- A motor yoke swings between two bearings. This pin joins the yoke to one of them and goes in from outside.
- Datum: the outer face of the bearing's inner ring; depths count inward.
- 0 to 7 mm: bearing 608, bore 8 mm, inner ring 12.5 mm across.
- 7 to 22 mm: steel spacer sleeve, 8.1 mm bore, 12 mm outside.
- 22 to 32 mm: yoke wall with an M8 thread right through. A coupling turns 18 mm behind it.
- The inner ring and sleeve must be clamped against the yoke.
- Load: 130 N across the pin at the bearing, in either direction. Swing is under 20°.
- 80 a year, removable with a hand tool.

One turned pin can be axle and clamp screw together. The head is 11 mm across, so it presses only on the 12.5 mm inner ring and never touches the outer one. A 1.5 mm slot takes a screwdriver.

The shank is 7.99 mm for a sliding fit in the bearing and runs to 18 mm depth. A 6.3 mm relief, 2 mm wide, follows it and gives the threading tool its run-out. The M8 end stops flush with the yoke's inner face at 32 mm.

Clamped up, the sleeve carries most of the bending. Even alone, the pin would hold: 130 N × 18.5 mm = 2.4 N m at the yoke's face gives 90 MPa at the thread's root. Stainless 303 turns well and needs no plating, which would spoil the fit.

CAD program (CadQuery, mm):

```python
"""Trunnion pin."""

import cadquery as cq

YOKE_ARM = 10
ARM_T = 24
TRUNNION_SINK = 3
TRUNNION_SHANK = ARM_T + 1 - TRUNNION_SINK


def turned(profile):
    """Revolves a profile of (diameter, z) about z."""
    points = [(d / 2, z) for d, z in profile]
    return cq.Workplane("XZ").polyline(points).close().revolve(360, (0, 0), (0, 1))


PIN_HEAD_D, PIN_HEAD_H, PIN_D, PIN_SLOT, RELIEF_D, RELIEF_W = 11, 3, 7.99, 1.5, 6.3, 2


def stud_end(start, tip):
    """An M8 end behind its relief."""
    return [(RELIEF_D, start), (RELIEF_D, start - RELIEF_W), (8, start - RELIEF_W), (8, tip + 0.9), (6.2, tip)]


def pin_profile(shank):
    """The head clamps the bearing's inner ring and a sleeve, which carries the bending."""
    return [
        (PIN_HEAD_D - 1, PIN_HEAD_H),
        (PIN_HEAD_D, PIN_HEAD_H - 0.5),
        (PIN_HEAD_D, 0),
        (PIN_D, 0),
        (PIN_D, 4 - shank),
        *stud_end(4 - shank, -shank - YOKE_ARM),
    ]


shank = TRUNNION_SHANK

slot = (
    cq.Workplane("XY")
    .workplane(offset=PIN_HEAD_H - PIN_SLOT)
    .box(2 * PIN_HEAD_D, PIN_SLOT, PIN_SLOT, centered=(True, True, False))
)

result = turned([(0, PIN_HEAD_H), *pin_profile(shank), (0, -shank - YOKE_ARM)]).cut(slot)
```
